Soft pad on the end of a stop screw in an air slide; it meets a flat steel face at the end of every outward stroke. Datum: the screw head's front face, z forwards.
- Screw head: 11 mm disc with a stud on its axis: neck 2.6 mm to z1.1, then a 3.4 mm collar to z1.9. The pad must snap on by hand and be replaceable.
- Energy: 0.08 J, plus a thrust of up to 226 N that keeps pushing.
- Peak force no more than about 650 N, and the stud must never touch the steel face.
- The nearest neighbours are 6 mm from the axis.
- 20 strokes a minute, 5 to 60 °C, dry.
- 1,200 a year and spares.

To stay under 650 N the pad has to give about 1 mm: 0.08 J plus 226 N over 1 mm is 0.31 J, and a spring that takes this in 1 mm peaks at 620 N. In TPU of 95 Shore A, I estimate that a ring 11 mm across and 6 mm thick does so at 16 % squeeze. That has to be tested.

The ring matches the screw's disc. Squeezed this far it swells to an average radius of about 5.95 mm, against the 6 mm available, so a larger pad would rub. Its middle may bulge further and touch, which also has to be tested.

A 1 mm lip with a 2.7 mm hole snaps behind the stud's collar. Ahead of it the hole is 3.6 mm and open to the front, so the part comes straight off a stepped core pin. With 5 mm of pad left at full squeeze, the 1.9 mm stud stays well clear of the steel.

The model, in CadQuery:

```python
"""Extend pad."""

import cadquery as cq

EDGE = 0.2  # broken edges
EXTEND_HEAD_D = 11
EXTEND_PAD_T, EXTEND_STUD_D = 6, 2.6
STUD_BARB = 0.4
PAD_LIP, PAD_PLAY = 1, 0.1

d = EXTEND_HEAD_D
thickness = EXTEND_PAD_T
neck_d = EXTEND_STUD_D

ring = (
    cq.Workplane("XY")
    .circle(d / 2)
    .extrude(thickness)
    .faces(">Z")
    .edges()
    .chamfer(EDGE)
    .faces(">Z")
    .workplane(origin=(0, 0, thickness))
    .cboreHole(neck_d + PAD_PLAY, neck_d + 2 * (STUD_BARB + PAD_PLAY), thickness - PAD_LIP)
)

result = ring
```
